A floor scrubber's brush deck hangs from an upright actuator, whose upper eye is pinned between two equal plates standing on the chassis floor. Design that plate. Measure y back from the front edge of the floor opening through which the actuator passes, and z up from the floor's top.

- Pin: 9.95 mm diameter, at y 40, z 171.
- The actuator pulls down with 1,800 N at its peak, shared by both plates.
- The floor is 4 mm steel. A 30 × 20 × 3 mm tube, welded under it from y −31 to −1, carries the load across to the chassis rails. The foot may stand only between y −65, where an electrics cover ends, and y 0.
- From 20 mm below the pin downward, the actuator's body fills y 19 to 99. As it works it leans up to 6° about the pin, its lower end forward.
- The blower's cable climbs beside the plate and needs holding at y −27, z 110.
- 600 plates a year.

The pin hangs over an opening, so the plate must stand ahead of it and reach back: a post with a short arm. I laser-cut it from 5 mm S235, flat, and weld it to the floor. A 30 mm tab on its foot drops 2.5 mm into a floor slot and locates it.

The foot is 56 mm long and ends 5 mm short of the opening. The post narrows to about 40 mm below the arm. There 900 N acts 65 mm from its middle: 58,500 / (5 × 40² / 6) ≈ 44 MPa, well below the steel's 235.

The arm's lower edge lies 15 mm under the pin, which leaves 5 mm over the actuator's body, and nearly 3 when it leans. The pin hole is 10.3 mm. Two slots with a bridge between them take the cable tie, and cutting them in both plates keeps one part number.

CAD program (build123d, mm):

```python
"""Gallows. The brief's y 0 lies at y 425 here, and its z 0 at z 320; x runs through the plate's thickness."""

import math
from build123d import *

SIDES = (-1, 1)
X, Y, Z = Vector(1, 0, 0), Vector(0, 1, 0), Vector(0, 0, 1)
CUT = Mode.SUBTRACT
FLOOR = 320
PLATE = 4
LUG = 5
UNDER = FLOOR - PLATE
RAIL_X = 251
TAB = (30, 2.5)
LINK = 220
DECK_LIFT = 80
LINK_PIVOT = (345, 212)
LINK_DROP = math.degrees(math.asin(DECK_LIFT / 2 / LINK))
TUBE_AT = 122
EAR = 56
LUG_X = 80
LINK_X = 86.5
FORK_X = 10.8
PIN_HOLE = 10.3
ACTUATOR, FLOAT = 245, 30  # pin to pin, and the slot at its rod
YOKE_PIVOT = (1105, 125)
LEVER = (-35, 125)
BATTERY = (480, 320, 270)
BATTERY_Y = 935
BATTERY_STOPS = (BATTERY[0] / 2 + 1, (BATTERY_Y - 80, BATTERY_Y + 80))
TIES = {"stern": ("Rail-1", (-248, 1090, 196), -Y), "arch": ("Rail-1", (-248, 985, 196), -Y), "stand": ("Console stand-1", (-64, 1232, 1090), Z),
        "mast": ("Bulkhead-1", (50, 237, 985), Z), "sonar loop": ("Bulkhead-1", (255, 237, 720), Z), "speaker loop": ("Bulkhead-1", (-125, 237, 700), -X),
        "camera loop": ("Bulkhead-1", (-140, 237, 830), -Z), "carrier middle": ("Bumper carrier-1", (-55, 110, 205), Y),
        **{f"riser {k}": ("Bulkhead-1", (205, 236, z), Z) for k, z in enumerate((385, 470, 579, 700), 1)},
        "gallows": ("Gallows-1", (-21, 398, 430), Z), "battery": ("Floor plate-1", (240, 380, 330), -Y),
        **{f"shelf {k}": ("Rear beam-1", (x, 1160, 241), -X) for k, x in enumerate((195, 80, -35, -150), 1)},
        **{f"flank {k}": ("Rail-1", (-246, y, z), -Y) for k, (y, z) in enumerate(((1060, 270), (950, 301), (820, 301), (680, 290), (540, 280), (400, 280), (260, 280)), 1)}}
for k, s in enumerate(SIDES, 1):
    TIES |= {f"carrier {k}": ("Bumper carrier-1", (s * 110, 152, 205), X),
             f"rail {k}": (f"Rail-{k}", (s * 248, 895, 285), -Y), f"brush {k}": ("Floor plate-1", (s * 106, 380, 325), Y),
             f"under {k}": (f"Actuator hanger-{k}", (s * 22, 835, 295), -Y), f"over {k}": ("Floor plate-1", (s * 44, 595, 327), -Y),
             f"middle {k}": ("Floor plate-1", (s * 50, 505, 327), -Y), f"strip {k}": ("Floor plate-1", (s * 50, 435, 327), -Y),
             **{f"frame {name} {k}": (f"Side frame-{k}", (s * 305 - 2, y, 554), -Y) for name, y in (("rear", 590), ("middle", 480), ("front", 370))}}


def sin(degrees):
    return math.sin(math.radians(degrees))


def cos(degrees):
    return math.cos(math.radians(degrees))


def spot(place, *point):
    """Where a point of a piece lies once the piece is placed."""
    return (place * Pos(*point)).position


def outline(corners):
    """A face from corners (u, v) or (u, v, radius)."""
    face = Face(Wire.make_polygon([c[:2] for c in corners]))
    for c in corners:
        if len(c) > 2 and c[2]:
            face = face.fillet_2d(c[2], [min(face.vertices(), key=lambda v: math.hypot(v.X - c[0], v.Y - c[1]))])
    return face if face.normal_at().Z > 0 else -face


def oblong(width, height, radius=0, centre=(0, 0)):
    return [(centre[0] + a * width / 2, centre[1] + b * height / 2, radius) for a, b in ((-1, -1), (1, -1), (1, 1), (-1, 1))]


def slab(corners, start, end, plane=Plane.XY, mode=Mode.ADD):
    """Extrudes an outline from start to end above a plane."""
    face = outline(corners) if isinstance(corners, list) else corners
    extrude(plane.offset(start) * face, amount=end - start, dir=plane.z_dir, mode=mode)


def rounds(diameter, centres, start, end, plane=Plane.XY, mode=Mode.ADD):
    """Extrudes circles from start to end above a plane."""
    add([plane * Solid.make_cylinder(diameter / 2, end - start, Plane((u, v, start))) for u, v in centres], mode=mode)


def holes(diameter, centres, start=-2000, end=2000, plane=Plane.XY):
    rounds(diameter, centres, start, end, plane, CUT)


def slot(length, width, centre=(0, 0)):
    with BuildSketch() as sketch, Locations(centre):
        SlotOverall(length, width)
    return sketch.sketch


def tie_slots(piece, plane, start, end, place=Location()):
    """A pair of slots, with a bridge between them, under each cable tie on that piece."""
    for on, point, along in TIES.values():
        if on == piece:
            middle, ahead = (plane.to_local_coords(spot(place.inverse(), Vector(point) + along * k)) for k in (0, 1))
            turn = Pos(middle.X, middle.Y) * Rot(0, 0, math.degrees(math.atan2(ahead.Y - middle.Y, ahead.X - middle.X)))
            slab(Sketch([turn * slot(12, 5, (0, s * 5.5)).face() for s in SIDES]), start, end, plane, CUT)


ACROSS = Plane.YZ  # u is y, v is z, heights are x


def along_link(length, rise=0):
    """y, z of a point on a lower link, or so far above it."""
    return LINK_PIVOT[0] + length * cos(LINK_DROP), LINK_PIVOT[1] - length * sin(LINK_DROP) + rise


GALLOWS_PIN = along_link(TUBE_AT, EAR + ACTUATOR)
LEVER_PIN = (YOKE_PIVOT[0] + LEVER[0], YOKE_PIVOT[1] + LEVER[1])
HANGER_PIN = (LEVER_PIN[0] - ACTUATOR, LEVER_PIN[1])
FLOOR_TABS = {"rail": (RAIL_X, (250, 810)), "link lug": (LUG_X, (LINK_PIVOT[0],)), "yoke lug": (LINK_X, (1098,)), "hanger": (FORK_X, (HANGER_PIN[0],)),
              "gallows": (FORK_X, (385,)), "battery stop": BATTERY_STOPS}


def lug(corners, *bores, ties=None, slotted=None, tabs=(0, ()), seat=UNDER):
    """A flat lug, drawn as seen from the side: (diameter, centres), ..."""
    with BuildPart() as plate:
        slab(corners, 0, LUG, ACROSS)
        for y in tabs[1]:
            slab(oblong(TAB[0], 2 * TAB[1], 0, (y, seat)), 0, LUG, ACROSS)
        for diameter, centres in bores:
            holes(diameter, centres, plane=ACROSS)
        tie_slots(ties, ACROSS, 0, LUG)
        if slotted:  # the lowered tool follows bumps and ramps in this slot
            slab(slotted * slot(PIN_HOLE + FLOAT, PIN_HOLE, (FLOAT / 2, 0)), 0, LUG, ACROSS, CUT)
    return plate.part


y, z = GALLOWS_PIN

result = lug([(364, FLOOR), (420, FLOOR), (420, z - 15, 8), (y + 15, z - 15, 12), (y + 15, z + 15, 12), (385, z + 30, 20)], (PIN_HOLE, [GALLOWS_PIN]),
           ties="Gallows-1", tabs=FLOOR_TABS["gallows"], seat=FLOOR)
```
